In the roller drive of a floor-cleaning robot, a belt brings the motor's speed down and a gear pair does the rest. This piece takes the belt and drives the gear.

- It turns at 2,700 rpm on a fixed, greased 2 mm steel pin, between plastic faces 10 mm apart. Heights are from the lower face.
- Belt: GT2, 2 mm pitch, 3 mm wide, running at 0.7 to 3.7 mm. It must stay dry and must not climb. The motor's pulley has 12 teeth; the ratio is 3:1.
- Driven gear: acetal, module 0.8, 32 teeth, shift −0.3, 18 mm away, at 5.6 to 9.4 mm, tip radius 13.4 mm. The ratio is 32:13.
- Case wall: 14.2 mm from the pin's axis.
- Torque 0.014 N m rated, 0.05 N m in a jam.
- 50,000 pieces a year.

A 3:1 belt stage from 12 teeth needs 36, and the gear asks for 13 teeth of module 0.8. I mould pulley and pinion in one piece of PA6, which runs well against the acetal gear.

The pulley is 4 mm long. Between it and the pinion stands a flange 0.9 mm thick and 24.4 mm across. It stops the belt from climbing and parts it from the greased teeth. The belt needs no second flange, as the case's floor lies close below. The flange and the driven gear overlap in plan, so the flange has to end below the gear; 0.5 mm remains between them.

The pinion is 4.7 mm long and covers the gear's 3.8 mm face. Its shift of +0.3 avoids undercut. In a jam it carries 0.05 / 0.0052 = 9.6 N, about 12 MPa. A ring pocket 2.9 mm deep leaves a web of 2 mm and keeps the belt's rim round as it cools.

The model, in FreeCAD:

```python
"""Idler. Its lower end is at z = 0, which is 0.2 mm above the lower face that it runs on."""

import FreeCAD as App
import Part
from FreeCAD import Vector
from math import acos, asin, cos, degrees, pi, radians, sin, tan


def polar(r, angle):
    return Vector(r * cos(radians(angle)), r * sin(radians(angle)), 0)


STAGES = [(0.5, 12, 32), (0.6, 12, 35), (0.7, 12, 38), (0.8, 13, 32)]  # module, pinion, wheel
SHIFT, BACKLASH = 0.3, 0.14
GEAR_L = 9.6
PIN_D = 2
PIN_PLAY = 0.15
BELT_PITCH = 2
BELT_W = 3
PULLEYS = (12, 36)
PITCH_R = [teeth * BELT_PITCH / 2 / pi for teeth in PULLEYS]
PULLEY_R = [r - 0.25 for r in PITCH_R]


def pad(edges, z0, z1):
    """Extrudes a closed outline from z0 to z1."""
    face = Part.Face(Part.Wire(edges))
    return face.extrude(Vector(0, 0, z1 - z0)).translated(Vector(0, 0, z0))


def bore(d, z0, z1, lead_in=0.3):
    """A hole from z0 to z1, with a lead-in at z0."""
    hole = Part.makeCylinder(d / 2, z1 - z0, Vector(0, 0, z0))
    return hole.fuse(Part.makeCone(d / 2 + lead_in, d / 2, lead_in, Vector(0, 0, z0)))


def teeth(module, count, shift, phase=0):
    """An involute spur gear of 20 degrees pressure angle, with a tooth at the angle phase."""
    pitch = module * count / 2
    base, tip, root = pitch * cos(radians(20)), pitch + module * (1 + shift), pitch - module * (1.25 - shift)
    involute = lambda r: tan(acos(base / r)) - acos(base / r)
    thick = module * (pi / 2 + 2 * shift * tan(radians(20)) - BACKLASH / 2)
    half = lambda r: degrees(thick / 2 / pitch + involute(pitch) - involute(max(r, base)))
    start = max(base, root) if base > root + 0.05 else root
    flank = (start, (start + tip) / 2, tip)
    edges = []
    for k in range(count):
        at = phase + k * 360 / count
        up = [polar(r, at - half(r)) for r in flank]
        down = [polar(r, at + half(r)) for r in reversed(flank)]
        root_in, root_out = polar(root, at - half(root)), polar(root, at + half(root))
        if start > root:
            edges.append(Part.LineSegment(root_in, up[0]).toShape())
        edges.append(Part.Arc(*up).toShape())
        edges.append(Part.LineSegment(up[2], down[0]).toShape())
        edges.append(Part.Arc(*down).toShape())
        if start > root:
            edges.append(Part.LineSegment(down[2], root_out).toShape())
        edges.append(Part.LineSegment(root_out, polar(root, at + 360 / count - half(root))).toShape())
    return edges


def ring_pocket(inner, outer, z0, z1):
    core = Part.makeCone(inner, inner + 0.1, z1 - z0, Vector(0, 0, z0))
    return Part.makeCone(outer, outer - 0.1, z1 - z0, Vector(0, 0, z0)).cut(core)


PULLEY_L, FLANGE_T = BELT_W + 1, 0.9


def pulley(which):
    """Grooves for a GT2 belt, with a flange beyond them."""
    r, count = PULLEY_R[which], PULLEYS[which]
    groove_r = 1.15 / 2
    centre = r + 0.3 - 0.5  # of the round bottom of a groove
    mouth = degrees(asin(groove_r / r))
    edges = []
    for k in range(count):
        at = k * 360 / count
        side = polar(groove_r, at + 90)
        bottom = polar(centre, at)
        a, b = polar(r, at - mouth), polar(r, at + mouth)
        edges.append(Part.LineSegment(a, bottom - side).toShape())
        edges.append(Part.Arc(bottom - side, polar(centre - groove_r, at), bottom + side).toShape())
        edges.append(Part.LineSegment(bottom + side, b).toShape())
        edges.append(Part.Arc(b, polar(r, at + 180 / count), polar(r, at + 360 / count - mouth)).toShape())
    flange = Part.makeCylinder(r + 1, FLANGE_T, Vector(0, 0, PULLEY_L))
    return pad(edges, 0, PULLEY_L).fuse(flange)


def make_idler():
    """The large pulley and the pinion that drives the roller's gear, in one."""
    module, count, _ = STAGES[3]
    idler = pulley(1)
    idler = idler.fuse(pad(teeth(module, count, SHIFT), PULLEY_L + FLANGE_T, GEAR_L)).removeSplitter()
    idler = idler.cut(ring_pocket(2.6, PULLEY_R[1] - 2.4, 0, 2.9))
    idler = idler.cut(bore(PIN_D + PIN_PLAY, 0, GEAR_L))
    return idler.removeSplitter()


result = make_idler()
Part.show(result)
```
